Where a servo's lead leaves its metal case, it must not chafe or kink. Design the piece that guards it. Datum: centre of the cover's hole on the outer face, z into the case; mm.

- Hole: 2.6 along x, 4.7 across, corner radius 0.8, in a floor 0.6 thick.
- Inside: a pocket 6.2 wide, with its end wall at x -1.85 and a circuit board at z 2.4.
- Outside: the cover is 8 wide and steps back at x -2.35. Up to 3.2 of depth is free.
- Lead: three wires side by side, each 0.95 across at 1.0 pitch. It turns toward -x, with an inside radius of at least 2.5.
- It is fitted from outside, by hand, and must stay in.
- -10 to 60 °C; 5,000 a year.

A soft part can hold itself in the hole and grip the wires, so this is one moulding in NBR.

The neck fills the hole. Above it a lip stands out 0.3 all round and is 0.8 thick. Its upper edge is chamfered back to the hole's outline, so it enters easily and then snaps over the floor. It ends at z 1.4, 1.0 short of the board.

The passage is 0.7 x 3.1. That squeezes the 0.95 wires by 0.25 but leaves their row free sideways. Toward -x it opens into a bell mouth of 2.65 radius, which supports the inside of the bend.

Outside, a pad 3.7 x 6.2 and 1.7 thick covers the hole's edges and gives the bell mouth its depth. It is set 0.3 toward -x, where the mouth needs the rubber, and ends 0.2 short of the cover's step. A low step of 0.15 lies behind the lead.

CAD program (OpenSCAD, mm):

```openscad
// Grommet. Origin: the middle of the neck, on the bottom cover's outer face.

$fn = 96;

eps = 0.01;

GAP = 0.1;
FLOOR_T = 0.6;
LEAD_PITCH = 1;
LEAD_BEND = 3;
LEAD_TURN = 75;
PAD_L = 3.7;
PAD_W = 6.2;
PAD_T = 1.7;
PAD_R = 1;
PAD_X = -0.3;
PAD_ROUND = 0.7;
// a low step under the pad, behind the lead
HEEL_FROM = -0.7;
HEEL_TO = 1.1;
HEEL_W = 5;
HEEL_H = 0.15;
HEEL_R = 0.5;
GROMMET_WALL = 0.8;
GROMMET_LIP = 0.3;
GROMMET_LIP_T = 0.8;
GROMMET_R = 0.8;
// the grommet grips the flat lead
PASSAGE_L = 0.7;
PASSAGE_W = 3 * LEAD_PITCH + GAP;
NECK_L = LEAD_PITCH + 2 * GROMMET_WALL;
NECK_W = PASSAGE_W + 2 * GROMMET_WALL;

// A rounded rectangle from x0 to x1, centred in y.
module span(x0, x1, width, radius) {
    translate([(x0 + x1) / 2, 0])
        offset(r = radius)
            square([x1 - x0 - 2 * radius, width - 2 * radius], center = true);
}

// A span from z = 0 down to -depth, with its bottom rim filleted.
module rounded_block(x0, x1, width, radius, depth, fillet) {
    steps = $fn / 4;
    hull()
        for (i = [0 : steps]) {
            a = 90 * i / steps;
            inset = fillet * (1 - cos(a));
            h = depth - fillet * (1 - sin(a));
            translate([0, 0, -h])
                linear_extrude(h)
                    span(x0 + inset, x1 - inset, width - 2 * inset, radius - inset);
        }
}

module neck_outline() {
    span(-NECK_L / 2, NECK_L / 2, NECK_W, GROMMET_R);
}

// The lip, with its top rim chamfered down to the neck's outline.
module lip() {
    hull() {
        linear_extrude(GROMMET_LIP_T - GROMMET_LIP)
            span(-NECK_L / 2 - GROMMET_LIP, NECK_L / 2 + GROMMET_LIP,
                 NECK_W + 2 * GROMMET_LIP, GROMMET_R + GROMMET_LIP);
        linear_extrude(GROMMET_LIP_T)
            neck_outline();
    }
}

// The lead's way through the grommet, down to -reach; its bell mouth lets the lead bend toward -x.
module passage(reach) {
    top = FLOOR_T + GROMMET_LIP_T + eps;
    r = LEAD_BEND - PASSAGE_L / 2;
    steps = 40;
    bend = [for (i = [0 : steps])
        let (a = -LEAD_TURN * i / steps)
        [-LEAD_BEND + r * cos(a), FLOOR_T + r * sin(a)]];
    rotate([90, 0, 0])
        linear_extrude(PASSAGE_W, center = true)
            polygon(concat(bend, [
                [bend[steps][0], -reach],
                [PASSAGE_L / 2, -reach],
                [PASSAGE_L / 2, top],
                [-PASSAGE_L / 2, top]
            ]));
}

difference() {
    union() {
        rounded_block(PAD_X - PAD_L / 2, PAD_X + PAD_L / 2, PAD_W, PAD_R, PAD_T, PAD_ROUND);
        rounded_block(HEEL_FROM, HEEL_TO, HEEL_W, HEEL_R, PAD_T + HEEL_H, HEEL_H / 2);
        translate([0, 0, -eps])
            linear_extrude(FLOOR_T + 2 * eps)
                neck_outline();
        translate([0, 0, FLOOR_T])
            lip();
    }
    passage(PAD_T + 1);
}
```
